Twelve coils of a servo motor have to be linked into three phases and a star point, at the rear of the stator. Positions are from the motor axis; angles run anticlockwise from a tooth, seen from the shaft end.

- Coil ends: two 0.9 mm wires per tooth, 36.6 mm out and 4.5 mm to each side of the tooth's middle; teeth every 30°.
- Three 1.5 mm² leads are soldered at 35 mm radius, at 105°, 135° and 165°.
- Each coil former has a 4 mm wide tab, from 37.9 to 38.8 mm radius, that may clock the part.
- The casting mandrel is 52 mm in diameter; everything outside it is buried in resin.
- Thermal-switch leads run at 42.8 mm radius, 1.2 mm thick.
- 9.2 A continuous, 145 °C.
- 6,000 a year.

A printed ring replaces hand-made wire links and puts every joint in a known place. High-temperature FR4, 1.6 mm thick, suits the resin and the heat.

The bore is 54.4 mm, so 1.2 mm of resin covers the inner edge. The outside is 81 mm, which leaves 1.7 mm to the switch leads. Between them lies a band 13.3 mm wide for the tracks, or 10.2 mm at the notches.

A bare board would link nothing, so the holes are plated and there are four layers of 105 µm copper, one for each phase and one for the star point. Each phase goes from its lead to the next tooth anticlockwise and on to every third tooth, entering each coil by its clockwise end; the last coils of the three phases end at the star point. Tracks 5 mm wide, from 27.7 to 32.7 mm radius, pass inside all the holes; they have 0.53 mm² of copper, against 0.64 mm² in the coil wire. A link between two coils is about 53 mm long and gives off only 0.2 W at 9.2 A. The program draws only the outline and the holes; the copper belongs in the board's artwork.

There are 24 holes of 1.1 mm for the coil ends and three of 1.8 mm for the leads. Twelve notches, open at the rim and 4.3 mm wide, fit round the tabs with 0.15 mm at each side. They let the board drop on from the rear and hold it in line while it is soldered. The floor of each notch is at 37.4 mm radius, 0.5 mm inside the tab. The inner corners, rounded to 0.5 mm, so end where the tab begins, and leave 0.15 mm there too. With the floor at 37.75 mm they would leave less than 0.02 mm to the edges of the tabs, and the board would bind.

The outline is drawn with its face to the rear, so the hole pattern appears mirrored.

CAD program (build123d, mm):

```python
"""Connection board."""

from functools import cache
from math import cos, radians, sin
from build123d import *

TEETH = 12
SLOT_TO = 39
INSULATOR_WALL = 0.9
CORE_PLAY = 0.2  # between an insulator and each end of its tooth, and under the yoke
TAB_W = 4
TAIL_AT = (36.6, 4.5)
RING_D, RING_BORE, RING_T, RING_PLAY, TAIL_HOLE, LEAD_PAD_HOLE, LEAD_PAD_R = 81, 54.4, 1.6, 0.15, 1.1, 1.8, 35  # connection board
LINE_TEETH = (6, 5, 4)  # where U, V and W begin; each goes on to every third tooth
PITCH = 360 / TEETH
TOOTH_ANGLES = [PITCH * k for k in range(TEETH)]


def polar(r, angle):
    return r * cos(radians(angle)), r * sin(radians(angle))


def outline(points, plane=Plane.XY):
    """A sketch through corners (x, y) or (x, y, radius)."""
    with BuildSketch(plane) as sketch:
        Polygon(*[p[:2] for p in points], align=None)
        for p in points:
            if len(p) > 2:
                fillet(sketch.vertices().sort_by_distance((p[0], p[1], 0))[0], p[2])
    return sketch.sketch


def turned(points, angle):
    c, s = polar(1, angle)
    return [(x * c - y * s, x * s + y * c, *radius) for x, y, *radius in points]


BOBBIN_TO = SLOT_TO - CORE_PLAY
COIL_TO = BOBBIN_TO - INSULATOR_WALL
TAILS = [(TAIL_AT[0], -TAIL_AT[1]), TAIL_AT]  # start and finish
TAIL_PADS = [turned(TAILS, angle) for angle in TOOTH_ANGLES]
LEAD_ANGLES = [TOOTH_ANGLES[tooth] - PITCH / 2 for tooth in LINE_TEETH]
LEAD_PADS = [polar(LEAD_PAD_R, angle) for angle in LEAD_ANGLES]


def ring_notch():
    r = 0.5  # the corners end where the tab begins, and so clear its edges
    u, v = COIL_TO - r, TAB_W / 2 + RING_PLAY
    return [(u, -v, r), (RING_D, -v), (RING_D, v), (u, v, r)]


@cache
def make_connection_board():
    """Links the coils and makes the star point. It lies face to the rear, clocked by the insulators' tabs. Its copper is not drawn: four layers, 0.105 thick, and the plating of the holes."""
    with BuildPart() as board:
        with BuildSketch():
            Circle(RING_D / 2)
            Circle(RING_BORE / 2, mode=Mode.SUBTRACT)
            with PolarLocations(0, TEETH):
                add(outline(ring_notch()), mode=Mode.SUBTRACT)
            for pads, hole in (([pad for pair in TAIL_PADS for pad in pair], TAIL_HOLE), (LEAD_PADS, LEAD_PAD_HOLE)):
                with Locations(*[(x, -y) for x, y in pads]):
                    Circle(hole / 2, mode=Mode.SUBTRACT)
        extrude(amount=RING_T)
    return board.part


result = make_connection_board()
```
